A levelling link on a robot arm hangs at each end on a pin that sticks out of a cast horn; 600 pins a year. One horn is iron and the other aluminium, and the same pin must suit both.

Depths are from the horn's outer face. The horn is bored 72 mm to 13 mm deep, then 52 mm through to its inner face at 49 mm. A groove for a 72 × 2.5 circlip starts at 8 mm deep and runs outward. The link's bearing has a 35 mm bore, is 28 mm wide and lies from 61 to 89 mm deep; a 35 × 1.5 circlip holds it on the pin. At the iron horn the bearing is only 27 mm wide, and a 1 mm shim between it and the circlip makes up the rest.

The link pulls and pushes with up to 13 kN in service, and perhaps twice that in a rare hard stop. The pin is fitted from outside with the link already in place, and must come out again for a bearing change. The horn warms by up to 50 K.

The bearing hangs outside the horn, so the pin is a short cantilever. From the bearing's middle to the shoulder beside it is 14 mm: 13 kN × 14 mm = 182 N m, or 43 MPa on the 35 mm journal, and some 90 MPa in a hard stop. Quenched and tempered 42CrMo4 takes that reversing load with ease. The pin is turned, and journal and seat are ground between centres so that they run true. For that the journal's end has a 60° centre 8.5 mm across, and the mouth of the puller's thread a 60° countersink 18 mm across.

The seat is 52.06 mm. Aluminium gives up about 0.03 mm of that grip when it warms by 50 K, and half remains. A 44 mm collar ahead of the seat locates the bearing and still passes the 52 mm bore.

At the outer end a 71 mm flange, 5 mm thick, bottoms in the counterbore, where the horn's circlip locks it. The head ends flush, and must pass through the clip: the clip's lugs reach in to about 59 mm across in the groove, and to about 56 mm while it is squeezed to go in. A 62 mm head would be in their way; this one is 50 mm across, which leaves 3 mm all round.

An M16 thread in the head, 28 mm deep, takes a puller. In the iron horn the seat's 0.06 mm of grip presses with about 70 MPa over a length of 36 mm, so at a friction of 0.15 the pin takes some 60 kN to pull. An M12 screw of class 8.8 yields at 54 kN, and one of class 10.9 has little in hand. An M16 screw of class 8.8 bears 100 kN.

CAD program (build123d, mm):

```python
"""Link pin. Z runs along it and outward; the horn's outer face is at z = 145, so a depth in the brief is 145 - z."""

import functools
import math
from collections import namedtuple
from build123d import *

RIM_BREAK = 1
PIN_SEAT = 52
PRESS = 0.03
JOURNAL_FIT = 0.02
LINK_HEAD = 50  # it passes between the lugs of the horn's circlip
LINK_BORE = 35
LINK_BEARING_D = 72
ROLLER_W = 28
LINK_PIN_FLANGE = (132, 137)
ROD_Z = 70
HORN_Z = (96, 145)
PITCHES = {3: 0.5, 4: 0.7, 5: 0.8, 6: 1, 8: 1.25, 10: 1.5, 12: 1.75, 16: 2, 20: 2.5}
POINT = math.tan(math.radians(31))  # a drill's cone, per radius


def up(z, x=0, y=0):
    return Plane((x, y, z), (1, 0, 0), (0, 0, 1))


def down(z, x=0, y=0):
    return Plane((x, y, z), (1, 0, 0), (0, 0, -1))


def lathe(outer, inner=()):
    """A body of revolution about Z from (diameter, z) along its outside and along its bore, both with z rising."""
    inner = list(inner) or [(0, outer[0][1]), (0, outer[-1][1])]
    with BuildPart() as turned:
        with BuildSketch(Plane.XZ) as section:
            Polygon(*[(d / 2, z) for d, z in list(outer) + inner[::-1]], align=None)
        revolve(section.sketch, Axis.Z)
    return turned.part


def stepped(z, *steps, edge=0.5, bore=False):
    """(diameter, z) along steps (diameter, up to z) that start at z; outer corners are chamfered."""
    way, points = (-1 if bore else 1), []
    for k, (d, end) in enumerate(steps):
        free = [not 0 <= j < len(steps) or way * (d - steps[j][0]) > 2 * edge for j in (k - 1, k + 1)]
        points += [(d - way * 2 * edge, z), (d, z + edge)] if free[0] and edge and d else [(d, z)]
        points += [(d, end - edge), (d - way * 2 * edge, end)] if free[1] and edge and d else [(d, end)]
        if k and 0 < abs(d - steps[k - 1][0]) < 0.5:  # a relief begins with a shallow ramp
            j = len(points) - 2 - free[1]
            j, shift = (j, 1) if d < steps[k - 1][0] else (j - 1, -1)
            points[j] = (points[j][0], points[j][1] + shift)
        z = end
    return points


def ring(outside, inside, z0, z1, edge=0):
    return lathe(stepped(z0, (outside, z1), edge=edge), stepped(z0, (inside, z1), edge=edge, bore=True))


Holes = namedtuple("Holes", "name plane spots kind d depth")
CLEAR = {3: 3.4, 4: 4.5, 5: 5.5, 6: 6.6, 8: 9, 10: 11, 12: 13.5, 16: 17.5, 20: 22}
COUNTERBORE = {6: 11, 8: 15, 10: 18, 12: 20}
SINK = 13.5


def tap_drill(d):
    return {8: 6.8, 12: 10.2}.get(d, round(d - PITCHES[d], 1))


@functools.cache
def hole_shape(kind, d, depth):
    bore = {"tap": tap_drill, "sink": CLEAR.get, "counterbore": CLEAR.get}.get(kind, float)(d)
    end = depth + 3 * PITCHES[d] if kind == "tap" else depth
    mouth = {"drill": lambda: [(d, 0)], "tap": lambda: [(bore, -depth), (d, -depth), (d, 0)], "ream": lambda: [(d, -0.8), (d + 1.6, 0)], "sink": lambda: [(bore, (bore - SINK) / 2), (SINK, 0)],
             "mouth": lambda: [(d, -RIM_BREAK), (d + 2 * RIM_BREAK, 0)],
             "counterbore": lambda: [(bore, -d - 0.5), (COUNTERBORE[d], -d - 0.5), (COUNTERBORE[d], 0)]}[kind]()
    tip = [(0, -end - bore / 2 * POINT)] if bore <= 25 else [(0, -end)]
    return lathe(tip + [(bore, -end)] + mouth + [(mouth[-1][0], 2)], [(0, 2)])


def drilled(table):
    """The cutters for a table of holes."""
    return [hole_shape(h.kind, h.d, h.depth).moved(h.plane.location * Pos(*spot)) for h in table for spot in h.spots]


def centre(plane, d):
    """The cutter for a 60 degree centre that is d across at the plane."""
    return lathe([(0, -d / 2 / math.tan(math.radians(30))), (d, 0), (d, 2)], [(0, 2)]).moved(plane.location)


LINK_SHOULDER = ROD_Z + ROLLER_W / 2
LINK_GROOVE = (33, LINK_SHOULDER - ROLLER_W - 1.6, LINK_SHOULDER - ROLLER_W)  # DIN 471, 35
LINK_PIN = (stepped(LINK_GROOVE[1] - 3.4, (LINK_BORE + JOURNAL_FIT / 2, LINK_SHOULDER), (44, HORN_Z[0] - 4), (PIN_SEAT + 2 * PRESS, LINK_PIN_FLANGE[0]), (LINK_BEARING_D - 1, LINK_PIN_FLANGE[1]), (LINK_HEAD, HORN_Z[1]), edge=0.8), [])
LINK_PIN_CENTRES = [(down(LINK_PIN[0][0][1]), 8.5), (up(HORN_Z[1]), 18)]  # for grinding: in the journal's end, and at the mouth of the puller's thread
LINK_PIN_HOLES = [Holes("puller", up(HORN_Z[1]), [(0, 0)], "tap", 16, 28), Holes("centre's pilot", LINK_PIN_CENTRES[0][0], [(0, 0)], "drill", 4, 8)]


def turned(profile, holes=(), *cuts):
    with BuildPart() as piece:
        add(lathe(*profile))
        if holes or cuts:
            add([*drilled(holes), *cuts], mode=Mode.SUBTRACT)
    return piece.part


result = turned(LINK_PIN, LINK_PIN_HOLES, ring(LINK_BORE + 1, *LINK_GROOVE), *[centre(*c) for c in LINK_PIN_CENTRES])
```
